Where two cabinet doors meet, an upright gutter strip on the left door ends 4 mm short of the frame, at the sill and at the head. Please close both gaps, with one part if possible: 600 a year.

x is measured from the line between the doors, y from the frame's front face, negative toward the doors. The strip's end spans x = -19.5 to 13.5 and y = -22 to -1.5, and on its left reaches the left door's inner face at y = -30. The frame's flat edge runs from y = -22 to 0.

In front of the frame, the left door's level gasket ends at x = -6, flush with the frame's edge, and the seal should land on it too. The doors' edge flanges are cut away behind y = -23, between x = -4 and 4. From the strip's right side a thin flange runs on to x = 26 at y = -22. The right door's upright gasket, x = 10 to 28, presses on it from the front, and reaches from sill to head.

The seal slides onto the frame each time the door shuts. Rain running down the gutter must leave toward the outside.

The seal has to give as it slides, so it is soft closed-cell EPDM foam, 6 mm thick in a 4 mm gap: squeezed by a third.

Its outline follows the strip's end with 1.5 mm to spare at both sides, x = -21 to 15, and runs back to the frame's face at y = 0. Left of x = -6 it reaches forward to the door at y = -30, where it presses on the end of the level gasket, so the sealing line has no break. Right of that it stops at y = -22, 1 mm short of what remains of the doors' flanges. From x = 10 to 15 the right door's upright gasket presses on its front, and beyond x = 15 that gasket itself covers the gap at the end of the strip's flange.

At the sill it blocks the way inward, and the gutter's water runs out in front.

A flat shape in self-adhesive sheet suits a steel-rule die. The corners have a 1 mm radius. The same outline and die serve at sill and head. The glued side is the upper one at the sill and the lower one at the head, so half of the seals are cut with the sheet turned over.

The model, in CadQuery:

```python
"""End seal."""

import cadquery as cq

SHEET, THIN = 2, 1.5
LIP_OUT = 22
DOOR_GAP = 4
DOOR_FACE_Y = -32
SKIN_Y = DOOR_FACE_Y + SHEET
GUTTER_X = (-18, 12)
END_SEAL_T = 6

left, right, edge = GUTTER_X[0] - 2 * THIN, GUTTER_X[1] + 2 * THIN, -DOOR_GAP / 2 - 2 * SHEET
result = (
    cq.Workplane("XY")
    .polyline([(left, SKIN_Y), (edge, SKIN_Y), (edge, -LIP_OUT), (right, -LIP_OUT), (right, 0), (left, 0)])
    .close()
    .extrude(END_SEAL_T)
    .edges("|Z")
    .fillet(1)
)
```
